The deck closes a bait boat's hull against rain and spray and carries its fittings. Measured from the bow (x), centreline (y) and ground (z), it rests at z 115.8, held by twelve 2.9 mm screws near an edge 500 by 296 mm; two hoppers, x 316 to 472 and out to y ±82, tip aft on hinges screwed down at z 118, x 451 and 477, y ±13 and ±70, each with a 0.83 N m spring and an oil damper whose 2 mm fin must be held at x 464, y ±5 to ±17; tipped, they rest on rubber buffers at x 492, y ±11 and ±72. It also takes 4 mm latch spindles at x 304, y ±41.5; a servo bracket at x 293, y ±50, z 139; handle posts (35 N together) at x 289, y ±60; a 68 x 38 x 38 mm battery, lifted out at x 233; a circuit board at x 109 and 145, y ±39, z 132, with its cover at x 130, y ±52.5; hatch catches with 6 mm stems at x 233, y ±52; and an aerial, a switch, lamps and a rubber bung for an 8 mm drain, 20,000 times a year.

The hoppers decide the shape: they need a low, flat floor that drains, while the battery hatch and spindles should be high. So the aft deck has a well with its floor at z 118, open astern, and the rest rises in two crowned steps that shed water. The floor is level and the empty boat floats 2° down by the bow, so rain can then stand up to 185 mm x tan 2° = 6 mm deep at the well's front; it runs out astern once the hoppers are loaded or the bow is lifted.

At this volume it is moulded in ABS, 2.2 mm thick, drawn vertically, with slides for the lamp openings and the drain. Each hinge spring pries at its screws with 830 N mm / 26 mm = 32 N a row. Ribs 8 mm deep under the well tie the screw bosses to one another and to the well's sides.

The hatch opening is about 90 x 82.5 mm, with a coaming that stands 7.4 mm above the deck to meet a seal. The spindles pass raised bosses with seats for O-rings. Bosses for board, cover and servo hang from the underside, so no screw from them pierces the skin.

The part in CadQuery (millimetres):

```python
"""Deck."""

from math import asin, atan2, cos, degrees, hypot, radians, sin, sqrt, tan
import cadquery as cq

WALL = 2.2
SIDES = (-1, 1)  # port, starboard
FLANGE = dict(widest=213, half=148, bow_r=227, side_r=2400, tip_r=10, stern=500, corner_r=7)
SHOULDER = dict(widest=228, half=138, bow_r=226, side_r=2100, tip_r=24, stern=485, corner_r=8)
CABIN = dict(widest=311, half=123, bow_r=445, side_r=2800, tip_r=38, stern=482.5, corner_r=6)
CROWN = dict(x=460, z=162.5, along=3200, across=1400)
SHOULDER_CROWN = dict(x=385, z=157.5, along=1450, across=690)
SHOULDER_LEAN, CABIN_LEAN, STERN_LEAN, CREASE_R = 14, 25, 8.5, 1.5
FLANGE_TOP = 118
SEAM = FLANGE_TOP - WALL  # the deck's underside, where it bears on the hull's screw bosses
SKIRT_X, SKIRT_LOW, SKIRT_R = 270, 106, 13500  # the skirt's lower edge is deepest amidships
SCREW_INSET, SIDE_SCREWS, STERN_SCREW_X, STERN_SCREWS = 5.7, (84, 229, 369), 493, (-124, -62, 0, 62, 124)
BOSS, PILOT, CLEAR = 6.2, 2.3, 3.3  # for 2.9 tapping screws
CORE_DRAFT = 0.6
DRAIN_Y, DRAIN_Z, DRAIN_D = 94, 126, 8  # in the deck's stern, above every water line; the boat is stood on its stern to empty it
FORK_D = 2.4
LAMP_FORKS = [(x, 93, 147) for x in (330, 440)]
SHAFT_D = 4
HOPPER_Y = 41.5
WELL_FRONT, WELL_HALF = 315, 83.2
LEAF_T = 1.5
LEAF_PEG = 3
FIXED_LEAF = dict(rise=11, ears=20.5, front=-19, wing=33, aft_wing=True, rows=(-13, 13), screws=28.5, pegs=(13, 19), collar=0)
MOVING_LEAF = dict(rise=8.5, ears=22.3, front=-30, wing=24, aft_wing=False, rows=(-24.5, -13), screws=9, pegs=(-24.5, 19), collar=1.2)  # its collars are tapped M3
HINGE_X = 464
BUFFER_X, BUFFER_Y, BUFFER_L, BUFFER_W, BUFFER_SEAT = 492, 30.5, 9, 11, 0.6  # rubber blocks on which a tipped hopper rests
PIN_SEAT = MOVING_LEAF["ears"] + LEAF_T
DAMPER_L = 12
DAMPER_GAP = 0.8
FIN_T = 2
CRADLE_T, CRADLE_H, CRADLE_PLAY = 2.2, 3.7, 0.1
CRADLE_HALF = HOPPER_Y - PIN_SEAT - DAMPER_GAP
WELL_RIB_T, WELL_RIB_H, WELL_RIB_X = 1.2, 8, 380  # ribs under the well tie the hinges' bosses to each other and to its sides, and run out forward
LATCH_X = 304
LATCH_Z = 159.4
LATCH_BOSS_LOW = 150
LEVER_Z = 149.8
LEVER_W = 5
SERVO_X = 288
SERVO_Z = 128
CAM_R = 22
CAM_PIN = 4
LEVER_REST = degrees(atan2(HOPPER_Y - CAM_R, SERVO_X - LATCH_X) - asin((CAM_PIN + LEVER_W + 0.1) / 2 / hypot(HOPPER_Y - CAM_R, SERVO_X - LATCH_X)))
STOP_PEG = 4.4
PEG = 3.4
SPRING_ANCHOR = (278, 50)
BRACKET_H, BRACKET_EARS = 11, (50, 5)
HATCH_X = 233
HATCH_H = 11.3
HATCH_T = 2
OPENING_L = 90.5
OPENING_W = 83
FOAM_SET = 1.9
CATCH_Y = 52
CATCH_D = 10
CATCH_TURN = 90
PIP_H = 0.7
LUG_ARC = 60
LUG_H = 1.7
CATCH_LOW = 149
STEM_D = 6
HANDLE_X = 289
HANDLE_Y = 60
POST_Z = 157.6
POST_D = 13
POST_SPIGOT_D = 8
POST_SPIGOT_FLATS = 7
POST_BOSS_LOW = 148.5
ANTENNA_AT, SWITCH_AT = (235, -92), (280, -90)
GAUGE_AT, GAUGE_LEDS = (245, 76), (-9, -3, 3, 9)
HEADLAMP, LAMP_SCOOP_H, LED_D = (162, 80.3, 139.5), 7, 5
STERN_LAMP, STERN_LED_D = (480.7, 104, 131), 3
BOARD_X = 141
BOARD_Z = 132
BOARD_HOLES = [(x, y) for x in (-32, 4) for y in (-39, 39)]
COVER_X = 126
COVER_Z = 116.4
COVER_H = 17
COVER_EAR = (4, 52.5)


def plan(lines, z, inset=0.0, stern_inset=None):
    """An outline of tangent arcs at height z, drawn in by inset."""
    x, half, bow_r, side_r, tip_r, stern, corner_r = lines.values()
    stern -= inset if stern_inset is None else stern_inset
    corner = max(corner_r - (inset if stern_inset is None else 0), 2)
    bow, side = cq.Vector(x, half - bow_r), cq.Vector(x, half - side_r)
    tip = cq.Vector(x - sqrt((bow_r - tip_r) ** 2 - bow.y**2), 0)
    knuckle = bow + (tip - bow).normalized() * (bow_r - inset)
    aft = cq.Vector(stern - corner, side.y + sqrt((side_r - inset - corner) ** 2 - (stern - corner - x) ** 2))
    quarter = side + (aft - side).normalized() * (side_r - inset)
    points = [knuckle, cq.Vector(x, half - inset), quarter, cq.Vector(stern, aft.y)]
    radii = (bow_r - inset, side_r - inset, corner)
    middles = [c + ((a - c) + (b - c)).normalized() * r for c, a, b, r in zip((bow, side, aft), points, points[1:], radii)]
    edges = [
        cq.Edge.makeThreePointArc(*[cq.Vector(p.x, s * p.y, z) for p in arc])
        for s in SIDES
        for arc in zip(points, middles, points[1:])
    ]
    edges.append(
        cq.Edge.makeThreePointArc(
            cq.Vector(knuckle.x, -knuckle.y, z),
            cq.Vector(tip.x - tip_r + inset, 0, z),
            cq.Vector(knuckle.x, knuckle.y, z),
        )
    )
    edges.append(cq.Edge.makeLine(cq.Vector(stern, -aft.y, z), cq.Vector(stern, aft.y, z)))
    return cq.Wire.combine(edges, 1e-6)[0]


def half_beam(lines, x, inset=0.0):
    r = lines["bow_r"] if x < lines["widest"] else lines["side_r"]
    return lines["half"] - r + sqrt((r - inset) ** 2 - (x - lines["widest"]) ** 2)


def deck_z(x, y):
    r = CROWN["along"] - y * y / (2 * CROWN["across"])
    return CROWN["z"] - CROWN["along"] + sqrt(r * r - (x - CROWN["x"]) ** 2)


def on_deck(x, y):
    """The place of a fitting that stands square on the crowned deck."""
    along = cq.Vector(2, 0, deck_z(x + 1, y) - deck_z(x - 1, y))
    across = cq.Vector(0, 2, deck_z(x, y + 1) - deck_z(x, y - 1))
    return cq.Plane(origin=(x, y, deck_z(x, y)), xDir=along, normal=along.cross(across))


def oblong(length, width, radius, z, x=0.0, y=0.0):
    return cq.Sketch().rect(length, width).vertices().fillet(radius).moved(cq.Location((x, y, z)))


def drafted(length, width, radius, z0, z1, draft, x=0.0, y=0.0):
    """A block with round corners that has its sizes at z0 and narrows towards z1."""
    less = abs(z1 - z0) * tan(radians(draft))
    return (
        cq.Workplane("XY")
        .placeSketch(
            oblong(length, width, radius, z0, x, y),
            oblong(length - 2 * less, width - 2 * less, max(radius - less, 0.3), z1, x, y),
        )
        .loft(ruled=True)
    )


def peg(x, y, tip, root, d, draft=0.7):
    """A drafted boss or pin, d across at its tip."""
    height = abs(root - tip)
    return cq.Workplane(obj=cq.Solid.makeCone(d / 2, d / 2 + height * tan(radians(draft)), height, cq.Vector(x, y, tip), cq.Vector(0, 0, root - tip)))


def rod(x, y, z0, z1, d):
    return cq.Workplane("XY", origin=(x, y, z0)).circle(d / 2).extrude(z1 - z0)


def pilot(x, y, mouth, floor):
    """The cored hole for a tapping screw."""
    return peg(x, y, floor, mouth, PILOT + 0.1 - 2 * abs(floor - mouth) * tan(radians(CORE_DRAFT)), CORE_DRAFT)


def wire_fork(x, y, tip, root, gap):
    port, starboard = [peg(x, y + k * (gap + FORK_D) / 2, tip, root, FORK_D) for k in SIDES]
    return port.union(starboard)


def sector(inner, outer, height, middle, arc):
    """Part of a ring that stands on z = 0, about the direction middle."""
    return (
        cq.Workplane("XZ")
        .polyline([(inner, 0), (outer, 0), (outer, height), (inner, height)])
        .close()
        .revolve(arc, (0, 0, 0), (0, 1, 0))
        .rotate((0, 0, 0), (0, 0, 1), middle - arc / 2)
    )


def double_d(d, flats, z):
    x, y = sqrt(d**2 - flats**2) / 2, flats / 2
    return (
        cq.Workplane("XY", origin=(0, 0, z))
        .moveTo(-x, -y)
        .lineTo(x, -y)
        .threePointArc((d / 2, 0), (x, y))
        .lineTo(-x, y)
        .threePointArc((-d / 2, 0), (-x, -y))
        .close()
        .val()
    )


HATCH = on_deck(HATCH_X, 0)
CATCH_Z = deck_z(HATCH_X, 0) + HATCH_H + PIP_H + 0.1
FLANGE_SCREWS = [(SCREW_INSET + 1, 0), *[(x, s * half_beam(FLANGE, x, SCREW_INSET)) for x in SIDE_SCREWS for s in SIDES], *[(STERN_SCREW_X, y) for y in STERN_SCREWS]]
LEAF_SCREWS = [(HINGE_X + x, s * HOPPER_Y + k * FIXED_LEAF["screws"]) for s in SIDES for x in FIXED_LEAF["rows"] for k in SIDES]
BUFFERS = [(BUFFER_X, s * HOPPER_Y + k * BUFFER_Y) for s in SIDES for k in SIDES]
DRAIN = (SHOULDER["stern"] - (DRAIN_Z - FLANGE_TOP) * tan(radians(STERN_LEAN)), DRAIN_Y, DRAIN_Z)  # on the deck's outside
BOARD_BOSSES = [(BOARD_X + x, y) for x, y in BOARD_HOLES]
COVER_BOSSES = [(COVER_X + COVER_EAR[0], s * COVER_EAR[1]) for s in SIDES]
BRACKET_BOSSES = [(SERVO_X + BRACKET_EARS[1], s * BRACKET_EARS[0]) for s in SIDES]


def point(place, x=0.0, y=0.0, z=0.0):
    return place.toWorldCoords((x, y, z))


def lever_place(side, z=LEVER_Z):
    turn = radians(-side * LEVER_REST)
    return cq.Plane(origin=(LATCH_X, side * HOPPER_Y, z), xDir=(cos(turn), sin(turn), 0), normal=(0, 0, 1))


def crown(c, inset=0.0):
    """All that lies under a crowned face."""
    half, low, r = 160, c["along"] - 90, c["across"] - inset
    centre, edge = (c["x"], 0, c["z"] - c["along"]), c["along"] - inset - half**2 / (2 * r)
    return (
        cq.Workplane(cq.Plane(origin=centre, xDir=(0, 1, 0), normal=(sqrt(low**2 - c["x"] ** 2), 0, c["x"])))
        .moveTo(-half, edge)
        .bezier([(0, 2 * (c["along"] - inset) - edge), (half, edge)], includeCurrent=True)
        .lineTo(half, low)
        .lineTo(-half, low)
        .close()
        .revolve(degrees(asin(c["x"] / low) + asin((520 - c["x"]) / low)), (0, 0, 0), (1, 0, 0))
    )


def tier(lines, lean, top, inset):
    """One step of the deck: leaning sides under a crown."""
    lines = dict(lines, corner_r=lines["corner_r"] - inset)
    outlines = [
        plan(lines, z, inset / cos(radians(lean)) + (z - FLANGE_TOP) * tan(radians(lean)), inset + (z - FLANGE_TOP) * tan(radians(STERN_LEAN)))
        for z in (SEAM - 4, CROWN["z"] + 3)
    ]
    body = cq.Workplane(obj=cq.Solid.makeLoft(outlines, True)).intersect(crown(top, inset))
    if not inset:
        body = body.faces("%REVOLUTION").edges().fillet(CREASE_R)
    return body


def under_skirt():
    """All that lies below the skirt's curved lower edge."""
    a, b = [(SKIRT_X + k * 350, SKIRT_LOW + 350**2 / (2 * SKIRT_R)) for k in SIDES]
    return (
        cq.Workplane("XZ")
        .moveTo(*a)
        .threePointArc((SKIRT_X, SKIRT_LOW), b)
        .lineTo(b[0], 0)
        .lineTo(a[0], 0)
        .close()
        .extrude(220, both=True)
    )


def deck_form(inset):
    """The deck's skin, or with an inset the room under it."""
    lamp_x, lamp_y, lamp_z = HEADLAMP
    outlines = [plan(FLANGE, SKIRT_LOW - 2 - inset, 0.9 * inset - 0.3), plan(FLANGE, FLANGE_TOP - inset, 0.9 * inset + 0.1)]
    form = cq.Workplane(obj=cq.Solid.makeLoft(outlines, True))
    if not inset:
        form = form.faces(">Z").edges().fillet(1)
    form = form.union(tier(CABIN, CABIN_LEAN, CROWN, inset))
    form = form.union(tier(SHOULDER, SHOULDER_LEAN, SHOULDER_CROWN, inset))
    form = form.cut(drafted(220 + 2 * inset, 2 * (WELL_HALF + inset), 7 + inset, FLANGE_TOP - inset, CROWN["z"] + 5, -1.2, WELL_FRONT + 110))  # hopper well, open astern
    for s in SIDES if inset else ():  # housings behind the headlamp scoops
        form = form.cut(drafted(50, 30, 1, lamp_z - LAMP_SCOOP_H / 2 - inset, lamp_z + 12, -1, lamp_x + inset - 25.2, s * (lamp_y - LAMP_SCOOP_H / 2 - inset + 15)))
    return form


def lamp_scoop(side):
    """The recess in which a headlamp looks forward, with the lamp's hole."""
    x, y, z = HEADLAMP
    place = cq.Plane(origin=(x, side * y, z), xDir=(0, side, 0), normal=(-1, 0, 0))
    scoop = drafted(14, LAMP_SCOOP_H, 2, 0, 40, -0.6, 7 - LAMP_SCOOP_H / 2).union(rod(0, 0, 0, -WALL - 0.5, LED_D + 0.06))
    return cq.Workplane(obj=scoop.val().moved(cq.Location(place)))


def hatch_collar(grow, top):
    """The hatch opening, grown all round, up to a height above the deck."""
    collar = drafted(OPENING_L + 2 * grow, OPENING_W + 2 * grow, 2.5 + grow, deck_z(HATCH_X, 0) - 8, CROWN["z"] + 8, 1, HATCH_X - 0.3)
    return collar.intersect(cq.Workplane(HATCH).workplane(offset=top).rect(200, 200).extrude(-60))


def damper_cradle():
    """A bar on the well's floor, with a slot from each end for a damper's fin."""
    slot, top = FIN_T + CRADLE_PLAY, FLANGE_TOP + CRADLE_H
    cradle = drafted(slot + 2 * CRADLE_T, 2 * CRADLE_HALF, 0.8, FLANGE_TOP - 1, top, 1, HINGE_X)
    for s in SIDES:
        cradle = cradle.cut(drafted(slot, DAMPER_L + 2 + 2 * CRADLE_PLAY, 0.2, FLANGE_TOP - 1, top, -CORE_DRAFT, HINGE_X, s * (CRADLE_HALF + 1 - DAMPER_L / 2)))
    return cradle.cut(drafted(slot, 2 * (CRADLE_HALF - DAMPER_L - 1.8), 0.5, FLANGE_TOP - 1, top, -CORE_DRAFT, HINGE_X))


def well_ribs():
    """Two ribs across through the hinges' bosses, and one along through each pair of them."""
    low, (front, aft) = SEAM - WELL_RIB_H, [HINGE_X + x for x in FIXED_LEAF["rows"]]
    ribs = cq.Workplane("XY")
    for y in sorted({y for x, y in LEAF_SCREWS}):
        ribs = ribs.union(drafted(aft - WELL_RIB_X, WELL_RIB_T, 0.3, low, SEAM + 1, -CORE_DRAFT, (aft + WELL_RIB_X) / 2, y))
    slope = cq.Plane(origin=(WELL_RIB_X + 2, 0, SEAM), xDir=(0, 1, 0), normal=(WELL_RIB_H, 0, 40))
    ribs = ribs.intersect(cq.Workplane(slope).rect(400, 400).extrude(40))
    for x in (front, aft):
        ribs = ribs.union(drafted(WELL_RIB_T, 2 * (WELL_HALF + WALL / 2), 0.3, low, SEAM + 1, -CORE_DRAFT, x))
    return ribs


COAMING_H = HATCH_H - HATCH_T - FOAM_SET


def make_deck():
    screw_bosses = [(x, y, low) for places, low in ((BOARD_BOSSES, BOARD_Z), (COVER_BOSSES, COVER_Z + COVER_H), (BRACKET_BOSSES, SERVO_Z + BRACKET_H)) for x, y in places]

    # coaming, pillars of the hatch catches, pads of the handle posts, raised bosses of the latches, pegs of the hinges, cradle of the dampers
    on_top = hatch_collar(WALL, COAMING_H).union(damper_cradle())
    for s in SIDES:
        on_top = on_top.union(peg(HATCH_X, s * CATCH_Y, CATCH_Z, CATCH_LOW, CATCH_D - 0.3))
        lug = sector(STEM_D / 2 + 0.45, CATCH_D / 2 - 0.15, LUG_H, s * (90 - CATCH_TURN / 2), LUG_ARC)
        on_top = on_top.union(lug.translate((HATCH_X, s * CATCH_Y, CATCH_Z)))
        for k in SIDES:
            on_top = on_top.union(peg(HINGE_X + FIXED_LEAF["pegs"][0], s * HOPPER_Y + k * FIXED_LEAF["pegs"][1], FLANGE_TOP + LEAF_T, SEAM + 1, LEAF_PEG - 0.05))
        on_top = on_top.union(peg(HANDLE_X, s * HANDLE_Y, POST_Z, POST_Z - 6, POST_D + 0.8, 1))
        on_top = on_top.union(peg(LATCH_X, s * HOPPER_Y, LATCH_Z - 0.1, LATCH_Z - 6.1, 10, 1))

    # ribs, screw bosses, bearings, the levers' stops, wire forks and the springs' anchors
    beneath = well_ribs()
    for x, y, low in screw_bosses:
        beneath = beneath.union(peg(x, y, low, deck_z(x, y) - 1, BOSS - 0.4))
    for x, y in LEAF_SCREWS:
        beneath = beneath.union(peg(x, y, FLANGE_TOP - 11.2, SEAM + 1, BOSS))
    for s in SIDES:
        beneath = beneath.union(peg(HATCH_X, s * CATCH_Y, CATCH_LOW, deck_z(HATCH_X, CATCH_Y) - 1, CATCH_D + 0.4))
        beneath = beneath.union(peg(HANDLE_X, s * HANDLE_Y, POST_BOSS_LOW, deck_z(HANDLE_X, HANDLE_Y) - 1, POST_SPIGOT_D + 4))
        beneath = beneath.union(peg(LATCH_X, s * HOPPER_Y, LATCH_BOSS_LOW, deck_z(LATCH_X, HOPPER_Y) - 1, 8.5))
        stop = point(lever_place(s), 17, s * -(LEVER_W + STOP_PEG + 0.1) / 2)
        beneath = beneath.union(peg(stop.x, stop.y, LEVER_Z - 3.3, deck_z(stop.x, stop.y) - 1, STOP_PEG))
        for x, y, z in LAMP_FORKS:
            beneath = beneath.union(wire_fork(x, s * y, z - 3, deck_z(x, y) - 1, 2.2))
        beneath = beneath.union(peg(SPRING_ANCHOR[0], s * SPRING_ANCHOR[1], SERVO_Z + BRACKET_H + 0.3, deck_z(*SPRING_ANCHOR) - 1, PEG))  # the servo's bracket keeps the hook on this peg

    holes = hatch_collar(0, COAMING_H + 1)
    for x, y in FLANGE_SCREWS:
        holes = holes.union(rod(x, y, SEAM - 1, FLANGE_TOP + 1, CLEAR))
    for x, y, low in screw_bosses:
        holes = holes.union(pilot(x, y, low - 0.2, deck_z(x, y) - 1.8))
    for x, y in LEAF_SCREWS:
        holes = holes.union(pilot(x, y, FLANGE_TOP + 0.2, FLANGE_TOP - 9.3))
    for x, y in BUFFERS:
        holes = holes.union(drafted(BUFFER_L + 0.6, BUFFER_W + 0.6, 0.4, FLANGE_TOP - BUFFER_SEAT, FLANGE_TOP + 0.2, -3, x, y))
    for s in SIDES:
        holes = holes.union(peg(HATCH_X, s * CATCH_Y, CATCH_LOW - 1, CATCH_Z + 1, STEM_D + 0.25, CORE_DRAFT))
        holes = holes.union(post_spigot(0.12, POST_Z - POST_BOSS_LOW + 2).translate((HANDLE_X, s * HANDLE_Y, POST_Z + 1)))
        holes = holes.union(peg(LATCH_X, s * HOPPER_Y, LATCH_BOSS_LOW - 0.2, LATCH_Z - 1, SHAFT_D + 0.2, CORE_DRAFT))
        holes = holes.union(rod(LATCH_X, s * HOPPER_Y, LATCH_Z - 1.9, LATCH_Z, SHAFT_D + 2.5))  # O-ring seat
        holes = holes.union(lamp_scoop(s))
        holes = holes.union(cq.Workplane("YZ", origin=(STERN_LAMP[0], s * STERN_LAMP[1], STERN_LAMP[2])).circle(STERN_LED_D / 2 + 0.03).extrude(4, both=True))
    holes = holes.union(cq.Workplane("YZ", origin=DRAIN).circle(DRAIN_D / 2).extrude(2 * WALL, both=True))
    # SMA socket (1/4-36), M6 switch bush, lamps of the battery gauge
    for at, d in ((point(on_deck(*ANTENNA_AT), z=-WALL / 2), 6.7), (point(on_deck(*SWITCH_AT), z=-WALL / 2), 6.3), *[(point(on_deck(*GAUGE_AT), x, 0, -WALL / 2), 3.3) for x in GAUGE_LEDS]):
        holes = holes.union(rod(at.x, at.y, at.z - 3, at.z + 3, d))

    return deck_form(0).union(on_top).cut(deck_form(WALL)).cut(under_skirt()).union(beneath).cut(holes)


def post_spigot(grow, length):
    outlines = [
        double_d(POST_SPIGOT_D + 2 * grow - less, POST_SPIGOT_FLATS + 2 * grow - less, z)
        for z, less in ((0, 0), (-length, 2 * length * tan(radians(1))))
    ]
    return cq.Workplane(obj=cq.Solid.makeLoft(outlines, True))


result = make_deck()
```
